A telescopic boom carries its wrist cables in a small energy chain that needs a guard along the outside. The boom's outer tube is 90 mm square. The chain is 15 mm thick and stands beside it as an upright loop, 85 mm wide over both runs. As the boom moves, the loop's top travels up to 503 mm above the tube's mouth. Three bands, each 18 mm wide, go round boom and guard together, centred 30, 170 and 720 mm above the mouth. A printed cover begins at 742 mm. There is no load but the chain's own and the odd knock. Twelve are needed a year.

The bands already hold everything to the boom, so the guard can be a bare tube without holes or lugs. I choose rectangular 6063 tube, 90 × 25 mm with a 2 mm wall, as wide as the boom so that the bands lie flat round both.

Inside it is 86 mm wide, which guides the 85 mm loop with half a millimetre on each side, and 21 mm deep for the 15 mm chain. The closed section keeps the loop upright and takes knocks.

The chain alone would need only about 500 mm. The top band reaches 729 mm, however, so the trunk is 735 mm long and ends 7 mm below the cover. It weighs about 0.9 kg. Two saw cuts and anodising complete it.

CAD program (OpenSCAD, mm):

```openscad
// Cable trunk, centred on x and y. z runs up the boom; the mouth of its outer tube, where the trunk begins, lies at z = -1065.

$fn = 96;

BOOM = 90;
BOOM_END = -915;
LONGER = 150;  // this boom's mouth lies so far below BOOM_END
TRUNK_H = 25;
TRUNK_TOP = -330;
TRUNK_WALL = 2;
TRUNK_R = 3;
eps = 0.01;

// A block centred on x and y between the limits z, with its upright edges rounded.
module block(w, h, z, r) {
    translate([0, 0, z[0]])
        linear_extrude(z[1] - z[0])
            offset(r = r)
                square([w - 2 * r, h - 2 * r], center = true);
}

module box_section(w, h, wall, r, z) {
    difference() {
        block(w, h, z, r);
        block(w - 2 * wall, h - 2 * wall, [z[0] - eps, z[1] + eps], r - wall);
    }
}

box_section(BOOM, TRUNK_H, TRUNK_WALL, TRUNK_R, [BOOM_END - LONGER, TRUNK_TOP]);
```
